In a DC breaker, a short circuit must pull a hinged steel armature that releases the mechanism. This part gathers the field of a single conductor and leads it to that armature. The datum is the conductor's back face, midway between its two holes for 3 mm rivets, which are 8 mm apart across.

- Conductor: 18 mm wide, 3 mm thick, flat from 5.5 mm below the datum to 6.5 mm above. Higher up it bends backward, lower down forward, under the armature.
- Armature when pulled in: 29.6 mm wide, near face 8.5 mm in front of the datum, lower edge 7.5 mm below it, hinge 21.5 mm above. At rest its lower edge is 5 mm further forward.
- The yoke is live and must not touch the armature.
- Release is wanted between 600 and 1,200 A.
- Case walls: 2.6 mm behind the datum, 17.8 mm to each side; floor 14.5 mm below. For the rivet heads, a recess 16 mm wide sets the rear wall back to 4.4 mm behind the datum, up to 5.5 mm above it.
- 50,000 pieces a year.

A U round the conductor, open toward the armature, closes the magnetic path with two air gaps. Soft DC01 steel carries the flux and bends easily, so the yoke is stamped from 2 mm strip in a progressive die and zinc plated.

The legs stand 22.8 mm apart inside, 2.4 mm clear of the conductor on each side. They end 8 mm in front of the datum, 0.5 mm short of the armature.

The yoke is 19 mm high. Its top edge stops at 6.5 mm, where the conductor bends back over it, and 14 mm of each pole faces the armature. At 1,000 A with the armature in, the gaps see 4π × 10⁻⁷ × 1,000 / 0.001 = 1.26 T over 2 × 14 mm. In the back, 2 × 15.9 mm at a rivet hole, that makes about 1.1 T before leakage. Round poles only 2 mm thick, leakage adds half as much again or more, so the back then carries about 1.7 T and is close to saturation. This does not hinder the release, which starts with the armature at rest: there the gaps are 3 to 5.5 mm and the flux is far smaller. Samples must show whether the armature starts between 600 and 1,200 A.

The part in build123d (millimetres):

```python
"""Yoke. X runs forward and Z up; the brief's datum lies at X = -52, Y = 0, Z = 0."""

from build123d import *

def turn(point, angle):
    return Vector(point).rotate(Axis.Z, angle)


LENGTH = 165
HEATER_T = 3
HEATER_FACE = -49
ARMATURE_AT = Vector(-42.5, 40)
ROCKER_T = 2
RIVET_Z = 18.5
RIVET_Y = 4
RIVET_HOLE = 3.1
YOKE_T = 2
YOKE_R = 1.2
YOKE_IN = 22.8
YOKE_ENDS = (6, 25)
POLE_GAP = 0.5  # between the live yoke and the armature when pulled in


def strip(path, thickness, radius):
    """The side view of a strip bent along a middle line."""
    with BuildSketch() as face:
        with BuildLine():
            middle = FilletPolyline(path, radius=radius + thickness / 2, mode=Mode.PRIVATE)
            for hand in (Side.LEFT, Side.RIGHT):
                add(middle.offset_2d(thickness / 2, side=hand, closed=False))
            for end in (0, 1):
                across = turn(middle % end, 90) * thickness / 2
                Line(middle @ end - across, middle @ end + across)
        make_face()
    return face.sketch


def yoke_path():
    x, y, pole = HEATER_FACE - HEATER_T - YOKE_T / 2, (YOKE_IN + YOKE_T) / 2, ARMATURE_AT.X - ROCKER_T / 2 - POLE_GAP
    return [(pole, -y), (x, -y), (x, y), (pole, y)]


with BuildPart() as yoke:
    with BuildSketch(Plane.XY.offset(YOKE_ENDS[0] - RIVET_Z)):
        add(strip(yoke_path(), YOKE_T, YOKE_R))
    extrude(amount=YOKE_ENDS[1] - YOKE_ENDS[0])
    with Locations(Plane.YZ), Locations((RIVET_Y, 0), (-RIVET_Y, 0)):
        Hole(RIVET_HOLE / 2, 2 * LENGTH)

result = yoke.part
```
